- Carries a motor controller board on a robot's lower deck, 400 a year.
- Board: 70 (x) x 62 (y) x 1.6, its middle at (14, −8). Four 2.7 mm holes at x = −17.5 and 26.5, y = −34 and 18. Soldered pins stand out below it, but none over the deck's two threads.
- Nine plug headers stand in a row at x = 42.4, near the board's edge at x = 49. Each plug is pushed down by thumb, with about 30 N.
- Deck: M3 threads at (−11, 5) and (13, −29), under the board. Cap screws there have heads 5.5 wide and 3 high.
- The upper deck is 50 above; the tallest part on the board stands 20.
- Dry indoor use. Students take the board off about once a year.

The deck's threads lie under the board, so the mount is screwed down first and the board goes on top. That sets the height: a 4.4 mm ear and a 3 mm head make 7.4 mm, and the posts are 8.4 mm tall. Over the 2.4 mm tray, 6 mm stays free for the soldered pins. Over the two screw heads it is only 1 mm, so the board must keep its pins away from there.

The four posts are 5.6 mm thick with 1.6 mm pilot holes for 2 mm tapping screws.

The headers sit 16 mm outside the nearest posts, where 30 N would bend the board at every plug. Two rests, 2 x 10 mm and as tall as the posts, stand under that edge.

Tray, posts and rests all rise from one flat face, so the piece prints in PLA without supports.

The part in CadQuery (millimetres):

```python
"""Controller mount."""

import cadquery as cq

M2_PILOT = 1.6
M3_CLEAR = 3.4
MOUNT_EAR = 12
EAR_H = 4.4
PI_POST = 5.6
BOARD = (70, 62, 1.6)
BOARD_MIDDLE = (14, -8)
BOARD_R = 2
BOARD_LIFT = 8.4
BOARD_HOLES = [(x, y) for x in (-17.5, 26.5) for y in (-34, 18)]
TRAY_T, TRAY_SCREWS, TRAY_REST, TRAY_RESTS = 2.4, [(-11, 5), (13, -29)], (2, 10), (-22, 6)  # two rests bear the board's edge under the headers


def rods(spots, d, z0, z1):
    return cq.Workplane("XY", origin=(0, 0, z0)).pushPoints(spots).circle(d / 2).extrude(z1 - z0)


def ears(body, spots):
    """Bosses that rise from the underside, z = 0, each for an M3 screw that goes down into the deck."""
    return body.union(rods(spots, MOUNT_EAR, 0, EAR_H)).cut(rods(spots, M3_CLEAR, 0, EAR_H))


front = BOARD_MIDDLE[0] + BOARD[0] / 2
plate = (
    cq.Workplane("XY")
    .center(*BOARD_MIDDLE)
    .rect(*BOARD[:2])
    .extrude(TRAY_T)
    .edges("|Z")
    .fillet(BOARD_R)
)
rests = (
    cq.Workplane("XY")
    .pushPoints([(front - TRAY_REST[0] / 2, y) for y in TRAY_RESTS])
    .rect(*TRAY_REST)
    .extrude(BOARD_LIFT)
)

result = (
    ears(plate, TRAY_SCREWS)
    .union(rods(BOARD_HOLES, PI_POST, 0, BOARD_LIFT))
    .cut(rods(BOARD_HOLES, M2_PILOT, TRAY_T, BOARD_LIFT))
    .union(rests)
)
```
